A servo motor needs its rear end closed over the resolver, with an opening through which a technician turns the shaft. Sizes run rearward from the rear shield's end face; x is right, y up, seen from the rear.

- Shield: cross 126 wide with 80 mm arms and 4 mm walls; bolt-head pockets 14 mm square at the arm corner (63, 40) and every 90° from it.
- Two M5 x 16 screws on a 130 circle, at 150° and 330°.
- A soft gasket, 2 mm thick, must close to 1.35.
- Resolver leads loop up to 11.3, as far out as 43 mm above the axis.
- The shaft's 12 mm hexagon ends at 24.3; a 12 mm socket must reach it.
- The customer's cap has an M32 x 1.5 thread.
- At most 55 long; IP65 with the cap on; 20,000 a year.

A flat cover 11 mm high with 3 mm walls would have only 9.4 mm of room above the shield, and the leads need 11.3. The middle band is therefore arched to 20 mm on the axis, which leaves about 2 mm over the leads, while the two side wings stay low.

The port rises from the arch in two steps, 41 and 36 mm across, and carries 10 mm of M32 x 1.5 thread. Its mouth stands 8 mm beyond the hexagon, which is the depth left for the cap.

A380 die casting forms everything except the port's face and thread, which are turned. Two screws pull through cast stops 1.35 mm high, so tightening cannot crush the gasket. Four tapered tabs with 0.4 to 0.6 mm of play locate the cover inside the shield's walls, and inner lands press the gasket round the bolt pockets.

CAD program (FreeCAD, mm):

```python
"""Cover. Z runs rearward from its rim, which stands COVER_GAP behind the shield's end face."""

import math
import FreeCAD as App
import Part
from FreeCAD import Vector

WIDTH, ARM, ARM_R, ROOT_R = 126, 80, 5, 10.5
HALF = WIDTH / 2
WALL, STOCK, BORE_STOCK, BLEND, CORE_R = 4, 0.5, 0.3, 1, 2.5
SHORT_DRAFT = 3
CLEAR = {3: 3.4, 4: 4.5, 5: 5.5}
MOUTH = 0.2
COVER_GAP = 1.35
POCKET = 14
POCKET_R = 5
POCKET_WALL = 3.5
COVER_WALL, COVER_DRAFT, COVER_EDGE_R, COVER_BLEND = 3, 1.5, 2, 1.5
WING_H, ARCH_H, ARCH_END_H = 11, 20, 9
PORT_STEP_D, PORT_STEP_H, PORT_NECK_D, PORT_H = 41, 23.5, 36, 31
PORT_M, PORT_PITCH, PORT_THREAD_L, PORT_ROOM = 32, 1.5, 10, 34  # M32 x 1.5; the robot runs with a blanking cap in it, which this motor comes without
COVER_M = 5
COVER_CIRCLE = 130
COVER_ANGLE = 150
RECESS, RECESS_R, RECESS_FLOOR = 12.5, 6, 7
STOP_D, SCREW_LAND, SCREW_LAND_R = 9, RECESS + COVER_WALL, RECESS_R + COVER_WALL
TAB_W, TAB_T, TAB_H, TAB_X, TAB_PLAY = 14, 2, 3.5, -8, 0.3

ORIGIN, X_AXIS, Y_AXIS, Z_AXIS = Vector(0, 0, 0), Vector(1, 0, 0), Vector(0, 1, 0), Vector(0, 0, 1)


def polar(radius, angle):
    return radius * math.cos(math.radians(angle)), radius * math.sin(math.radians(angle))


def slope(angle):
    return math.tan(math.radians(angle))


COVER_SCREWS = [polar(COVER_CIRCLE / 2, COVER_ANGLE + 180 * k) for k in range(2)]
TIE_CORNERS = [(HALF, ARM / 2), (-ARM / 2, HALF), (-HALF, -ARM / 2), (ARM / 2, -HALF)]
COVER_CORNERS = [(-HALF, ARM / 2), (HALF, -ARM / 2)]


def cross_corners(inset=0):
    """The twelve corners of the body's outline, each with its radius."""
    far, near = HALF - inset, ARM / 2 - inset
    tip, root = max(ARM_R - inset, CORE_R + 1), ROOT_R + inset
    quarter = [(far, near, tip), (near, near, root), (near, far, tip)]
    return [(x * c - y * s, x * s + y * c, r) for c, s in ((1, 0), (0, 1), (-1, 0), (0, -1)) for x, y, r in quarter]


def rectangle_corners(x, y, half_x, half_y, radius=0):
    """The corners of a rectangle about (x, y), counterclockwise."""
    return [(x + i * half_x, y + j * half_y, radius) for i, j in ((-1, -1), (1, -1), (1, 1), (-1, 1))]


def directions(points, i):
    """The directions in which an outline reaches and leaves its corner i."""
    return (points[i] - points[i - 1]).normalize(), (points[(i + 1) % len(points)] - points[i]).normalize()


def rounded_polygon(corners, z=0):
    """A closed wire through corners (x, y) or (x, y, radius)."""
    points = [Vector(corner[0], corner[1], z) for corner in corners]
    bends = []
    for i, corner in enumerate(corners):
        radius = corner[2] if len(corner) > 2 else 0
        u, v = directions(points, i)
        half = u.getAngle(v) / 2
        back = radius * math.tan(half)
        middle = points[i] + (v - u).normalize() * (radius / math.cos(half) - radius)
        bends.append((radius, points[i] - u * back, middle, points[i] + v * back))
    edges = []
    for i, (radius, first, middle, last) in enumerate(bends):
        if radius:
            edges.append(Part.Arc(first, middle, last).toShape())
        edges.append(Part.LineSegment(last, bends[(i + 1) % len(bends)][1]).toShape())
    return Part.Wire(edges)


def narrowed(corners, by):
    """The corners of a counterclockwise outline, moved inward with their radii."""
    points = [Vector(x, y, 0) for x, y, radius in corners]
    moved = []
    for i, (x, y, radius) in enumerate(corners):
        u, v = directions(points, i)
        shift = (Z_AXIS.cross(u) + Z_AXIS.cross(v)) * (by / (1 + u.dot(v)))
        if radius:
            radius += -by if u.cross(v).z > 0 else by
        moved.append((x + shift.x, y + shift.y, radius))
    return moved


def drafted(corners, start, end, draft):
    """The outline, laid at z = start and drawn to z = end, narrowing by the draft."""
    tip = narrowed(corners, abs(end - start) * slope(draft))
    return Part.makeLoft([rounded_polygon(corners, start), rounded_polygon(tip, end)], True, True)


def corner_patches(corners, reach, radius, start, end, draft):
    """Drafted rounded squares that reach in from corners of the arms."""
    return Part.makeCompound([drafted(rectangle_corners(x, y, reach, reach, radius), start, end, draft) for x, y in corners])


def half_section(corners):
    """Half of a round piece, through (radius, z) or (radius, z, corner radius), to revolve about Z."""
    return Part.Face(rounded_polygon(corners)).rotated(ORIGIN, X_AXIS, 90)


def revolved(*profile):
    return half_section(profile).revolve(ORIGIN, Z_AXIS, 360)


def prism(points, direction):
    return Part.Face(Part.makePolygon(points + points[:1])).extrude(direction)


def cone(d, start, end, draft, at=((0, 0),)):
    """Bosses or core pins: d across at z = start, narrowing by the draft toward z = end."""
    tip = d / 2 - abs(end - start) * slope(draft)
    low, high = (d / 2, tip) if end > start else (tip, d / 2)
    return Part.makeCompound([Part.makeCone(low, high, abs(end - start), Vector(x, y, min(start, end))) for x, y in at])


def rounded_top(shape, radius):
    """A shape with the edges of its top face rounded."""
    top = max(shape.Faces, key=lambda face: face.CenterOfMass.z)
    return shape.makeFillet(radius, top.Edges)


def cover_shape(inset, draft, edge):
    """The cover's outside, or with an inset its room: an arched band between two flat wings."""
    outline = rectangle_corners(0, 0, ARM / 2 - inset, HALF - inset, max(ARM_R - inset, CORE_R + 1))
    radius = (HALF**2 + (ARCH_H - ARCH_END_H) ** 2) / (2 * (ARCH_H - ARCH_END_H))
    arch = Part.makeCylinder(radius - inset, WIDTH).rotated(ORIGIN, Y_AXIS, 90).translated(Vector(-HALF, 0, ARCH_H - radius))
    band = rounded_top(drafted(outline, 0, ARCH_H + 1, draft).common(arch), edge)

    middle = rectangle_corners(0, 0, WIDTH, (ARM + 2 * ROOT_R - 4) / 2)
    wings = drafted(cross_corners(inset), 0, WING_H - inset, draft).common(drafted(middle, 0, WING_H - inset, draft))
    return rounded_top(wings, edge).fuse(band).removeSplitter()


def wing_blends():
    """The fillets between the cover's band and its wings; they run out toward the channels."""
    top, low, half = WING_H + 2 * COVER_BLEND, WING_H - 1, ARM / 2
    root, head = (half - z * slope(COVER_DRAFT) for z in (WING_H, top))
    section = half_section([(root, WING_H, COVER_BLEND), (head, top), (head - 1, top), (head - 1, low), (root + COVER_BLEND + 0.3, low), (root + COVER_BLEND + 0.3, WING_H)])
    blend = section.translated(Vector(0, -HALF, 0)).extrude(Vector(0, WIDTH, 0))
    ends = [(-half - 4, low), (half + 4, low), (half - 8, top), (8 - half, top)]
    blend = blend.common(prism([Vector(0, y, z) for y, z in ends], Vector(HALF, 0, 0)))
    return [blend, blend.mirror(ORIGIN, X_AXIS)]


def cover_casting():
    neck = PORT_H - PORT_THREAD_L
    room = cover_shape(COVER_WALL, SHORT_DRAFT, BLEND)
    # lands that press the gasket round the bolt pockets, and seats for the screws
    lands = corner_patches(TIE_CORNERS, POCKET + POCKET_WALL + 0.7, POCKET_R + POCKET_WALL, ARCH_H - 4, -1, SHORT_DRAFT)
    lands = lands.cut(corner_patches(TIE_CORNERS, POCKET + 0.7, POCKET_R, -1, ARCH_H - 4, SHORT_DRAFT))
    room = room.cut(lands)
    room = room.cut(corner_patches(COVER_CORNERS, SCREW_LAND, SCREW_LAND_R, WING_H, -1, SHORT_DRAFT))

    casting = cover_shape(0, COVER_DRAFT, COVER_EDGE_R)
    step, r = PORT_STEP_D / 2, PORT_NECK_D / 2
    port = revolved((0, ARCH_H - 2), (step + 0.2, ARCH_H - 2), (step, PORT_STEP_H, 0.6), (r, PORT_STEP_H, 0.6), (r - 0.25, PORT_H + STOCK), (0, PORT_H + STOCK))
    casting = casting.fuse(port).removeSplitter()
    port_foot = [
        edge for edge in casting.Edges
        if all(abs(math.hypot(v.X, v.Y) - step) < 0.3 and ARCH_H - 1.5 < v.Z < ARCH_H + 0.5 for v in edge.Vertexes)
    ]
    casting = casting.makeFillet(COVER_BLEND, port_foot)
    casting = casting.multiFuse(wing_blends()).removeSplitter()
    casting = casting.cut(room)
    room_r = (PORT_ROOM + 0.6) / 2
    casting = casting.cut(revolved((0, ARCH_H - 5), (room_r, ARCH_H - 5), (room_r - (neck - ARCH_H + 5) * slope(SHORT_DRAFT), neck, BLEND), (0, neck)))
    casting = casting.cut(cone(PORT_M - PORT_PITCH - 2 * BORE_STOCK, neck, PORT_H + STOCK, SHORT_DRAFT))
    casting = casting.cut(corner_patches(COVER_CORNERS, RECESS, RECESS_R, WING_H + 1, RECESS_FLOOR, SHORT_DRAFT))
    # the screws clamp through two stops, which set the gasket's squeeze
    casting = casting.fuse(cone(STOP_D, 0, -COVER_GAP, 2 * SHORT_DRAFT, COVER_SCREWS)).removeSplitter()
    casting = casting.cut(cone(CLEAR[COVER_M] + 1, -COVER_GAP, RECESS_FLOOR, SHORT_DRAFT + 0.5, COVER_SCREWS))
    # four tabs locate the cover in the rear shield
    outer = HALF - WALL - TAB_PLAY
    side = [(outer - TAB_T, -TAB_H), (outer - 0.4, -TAB_H), (outer, 0), (outer + 1.5, 0), (outer + 1.5, WING_H - COVER_WALL + 0.5), (outer - TAB_T - 0.7, WING_H - COVER_WALL + 0.5)]
    front = [(-TAB_W / 2 + 0.8, 0), (TAB_W / 2 - 0.8, 0), (TAB_W / 2, WING_H + 2), (-TAB_W / 2, WING_H + 2)]
    tab = prism([Vector(TAB_X - TAB_W / 2, y, z) for y, z in side], Vector(TAB_W, 0, 0))
    tab = tab.common(prism([Vector(TAB_X + x, 0, z - TAB_H) for x, z in front], Vector(0, WIDTH, 0)))
    return casting.multiFuse([tab.rotated(ORIGIN, Z_AXIS, 90 * k) for k in range(4)]).removeSplitter()


r, neck = PORT_M / 2, PORT_H - PORT_THREAD_L
cover = cover_casting()
cover = cover.cut(revolved((0, neck - 1), (r, neck - 1), (r, PORT_H - MOUTH), (r + MOUTH, PORT_H), (PORT_NECK_D, PORT_H), (PORT_NECK_D, PORT_H + 2), (0, PORT_H + 2)))

result = cover.removeSplitter()
Part.show(result)
```
